Three live copper bars run down behind a panelboard's breakers and stop just below the last one. Design the support that holds their lower ends and closes them off from the wiring space. In mm: x from the middle, y down from the end of the breaker stack, z forward from the rails it lies on.

- Bars: 36 x 3, at x 0 and ±56, undersides at z 12, ends at y 24.
- An insulating film, 0.5 thick, lies on the middle bar and reaches x ±34 and y 8.
- Between phases: 31.8 along any surface.
- A 10 kA fault pushes the bars sideways with 1 kN a metre.
- A barrier lies on top at z 34.7, from y 0 to 27. Three 4.2 screws hold it, at y 14 over the bars' middles, with tips at z 24. They must not become live. Each bar has a 9.5 hole there.
- Rails: 10-32 screws at x ±96, y 36.
- Indoors, up to 50 K above the room; flame-retardant.
- Yearly number: 4,000.

The bars' ends have to be held, closed off and kept 31.8 mm apart over surfaces. A moulding in V-0 PBT with 30% glass does all three, and stays stiff when warm.

A cross wall, 3 mm thick, stands 1.5 mm beyond the bars' ends and reaches the barrier at 34.7 mm. By itself it would make a short bridge: 1.5 mm to the wall, 20 mm along it and 1.5 mm back, 23 mm in all. So two ribs stand on it midway between the bars, from the floor to full height, and any path has to go round them.

Pairs of 2 mm walls guide each bar. Two cross ribs hold it 12 mm up. Their corners are sharp, as the 0.8 mm radii used elsewhere would reach under the bar from the ribs' tops and lift it, by 0.2 mm at the post and 0.1 mm at the walls. The ribs' loads are small enough for that.

At y 14 a post of 9.2 mm passes through each bar and supports the barrier. It also takes the fault's push, as it leaves the bar 0.3 mm of play and the walls leave 0.4 mm. Even 50 mm of bar push with only 50 N, about 1 MPa in the post. The barrier's screws thread into its top and end 9 mm above the copper. The posts are hollow from below, which avoids thick sections. The floor runs on to 45 mm, to carry the ears for the rail screws.

The model, in build123d:

```python
"""End base. Holds and closes off the bars' far ends. The guide walls stop short of the cross wall, and two ribs on it part the phases.
Origin: the end of the pole stack, on its underside."""

import math
from build123d import *

CLEAR_10 = 5.4
PILOT = 3.3
DRAFT = 1
FINE_DRAFT = 0.6
ROOT_R = 0.8
TRIM_T = 2
BOX_D = 146
BOX_T = 1.5
CLIP_T = 0.6
BACK_Z = -TRIM_T - CLIP_T - BOX_D
FRONT_T = 1.5
FRONT_Z = -32
RAIL_H = 18
RAIL_Z = BACK_Z + BOX_T + RAIL_H
BRACKET_H = FRONT_Z - FRONT_T - RAIL_Z
MODULE_PLAY = 0.3
BREAKER_H = 56
BREAKER_PLAY = 0.6
SEAT_Z = BRACKET_H - BREAKER_H - BREAKER_PLAY
BAR_W, BAR_T, BAR_PITCH, BAR_Z = 36, 3, 56, 12  # the height gives 31.8 of creepage through the troughs between them (UL 67)
BAR_XS, BAR_TOP = (-BAR_PITCH, 0, BAR_PITCH), BAR_Z + BAR_T
CLAMP_SCREW = 14
CLAMP_POST_D = 9.2
CLAMP_POST_CORE = 5
CLAMP_PILOT_L = 13
BAR_FOOT = 24
BAR_PLAY = 0.2
FILM_OVER = 8
BASE_HALF = 90
FLOOR = 2.5
WALL = 2
RIB = 1.8
RIM_T = 3
BASE_EAR = (14, 8, 2)
BASE_SCREW_X = BASE_HALF + 6
END_BASE_L, END_BASE_EAR, END_BASE_RIBS, END_GUIDE_L = 45, 36, (4, CLAMP_SCREW), 18
SEAT_PAD = (12, 3.5, 2)
DECK_T, DECK_TOP = 2.3, SEAT_Z - SEAT_PAD[2]
DECK_Z = DECK_TOP - DECK_T


def oblong(x0, x1, y0, y1, r=0):
    with BuildSketch() as sketch:
        with Locations(((x0 + x1) / 2, (y0 + y1) / 2)):
            RectangleRounded(abs(x1 - x0), abs(y1 - y0), r) if r else Rectangle(abs(x1 - x0), abs(y1 - y0))
    return sketch.sketch


def discs(d, places):
    with BuildSketch() as sketch:
        with Locations(*places):
            Circle(d / 2)
    return sketch.sketch


def drafted(sketch, z0, z1, mode=Mode.ADD, draft=DRAFT):
    """A moulded wall, boss or pocket that has the sketch's size at z0 and narrows toward z1."""
    way = Vector(0, 0, math.copysign(1, z1 - z0))
    faces = [f if f.normal_at().dot(way) > 0 else f.mirror(Plane.XY) for f in sketch.faces()]
    extrude([Pos(0, 0, z0) * f for f in faces], abs(z1 - z0), taper=draft, mode=mode)


def cored(d, places, z0, z1):
    """A moulded hole that has the diameter d at z0 and widens toward z1."""
    drafted(discs(d, places), z0, z1, Mode.SUBTRACT, -FINE_DRAFT)


def wall(x0, x1, y0, y1, top, draft=DRAFT):
    drafted(oblong(x0, x1, y0, y1), 0, top, draft=draft)


def rib_across(y, x0, x1, top, t=RIB, draft=DRAFT):
    wall(x0, x1, y - t / 2, y + t / 2, top, draft)


def rib_along(x, y0, y1, top, t=RIB, draft=DRAFT):
    wall(x - t / 2, x + t / 2, y0, y1, top, draft)


def inside_corners(part):
    """The edges along which walls, ribs and bosses meet each other or the floor."""
    solid, normals = part.solid(), {}
    for face in solid.faces():
        for edge in face.edges():
            normals.setdefault(edge, []).append(face.normal_at(edge @ 0.5))
    return ShapeList(edge for edge, n in normals.items() if n[0].dot(n[-1]) < 0.9 and solid.is_inside(edge @ 0.5 + (n[0] - n[-1]) * 0.05))


def pair(x, y):
    return [(-x, y), (x, y)]


def eared_plate(half, y0, y1, ear_y, t, draft=DRAFT):
    reach, ear_half, r = BASE_EAR
    wall(-half, half, y0, y1, t, draft)
    drafted(oblong(-half - reach, half + reach, ear_y - ear_half, ear_y + ear_half, r), 0, t, draft=draft)


GUIDE_OFF = BAR_W / 2 + BAR_PLAY + WALL / 2  # from a bar's middle to the middle of its guide walls


def tray(half, y0, y1, rims_end, bars_end, ear_y):
    """Floor with two ears, rims that carry the barrier and a pair of walls for each bar."""
    eared_plate(half, y0, y1, ear_y, FLOOR)
    for s in (-1, 1):
        wall(s * (half - RIM_T), s * half, y0, rims_end, DECK_Z)
        for x in BAR_XS:
            rib_along(x + s * GUIDE_OFF, y0, bars_end, BAR_TOP, WALL)


def bar_ribs(rib_ys):
    """Ribs that hold the bars off the floor."""
    for x in BAR_XS:
        for y in rib_ys:
            rib_across(y, x - GUIDE_OFF, x + GUIDE_OFF, BAR_Z)


CLAMP_POSTS = [(x, CLAMP_SCREW) for x in BAR_XS]


def clamp_posts():
    """They rise through the bars up to the end barrier, so that its screws stay dead."""
    drafted(discs(CLAMP_POST_D, CLAMP_POSTS), 0, DECK_Z, draft=FINE_DRAFT)


def post_cores():
    """The hollows in the clamp posts, from below up to the screws' pilot holes."""
    with BuildPart() as cores:
        drafted(discs(CLAMP_POST_CORE, CLAMP_POSTS), 0, DECK_Z - CLAMP_PILOT_L, draft=FINE_DRAFT)
    return cores.part


end, cores = BAR_FOOT + RIM_T, post_cores()
with BuildPart() as base:
    tray(BASE_HALF, MODULE_PLAY, END_BASE_L, END_BASE_L, END_GUIDE_L, END_BASE_EAR)
    rib_across(end, RIM_T / 2 - BASE_HALF, BASE_HALF - RIM_T / 2, DECK_Z, RIM_T)
    for x, _ in pair(BAR_PITCH / 2, 0):
        rib_along(x, FILM_OVER + 1, end, DECK_Z, RIM_T)
    clamp_posts()
    cored(CLEAR_10, pair(BASE_SCREW_X, END_BASE_EAR), 0, FLOOR)
    fillet(inside_corners(base.part), ROOT_R)
    bar_ribs(END_BASE_RIBS)  # after the radii, which would lift the bars off the ribs' tops
    add(cores, mode=Mode.SUBTRACT)
    cored(PILOT, CLAMP_POSTS, DECK_Z - CLAMP_PILOT_L, DECK_Z)

result = base.part
```
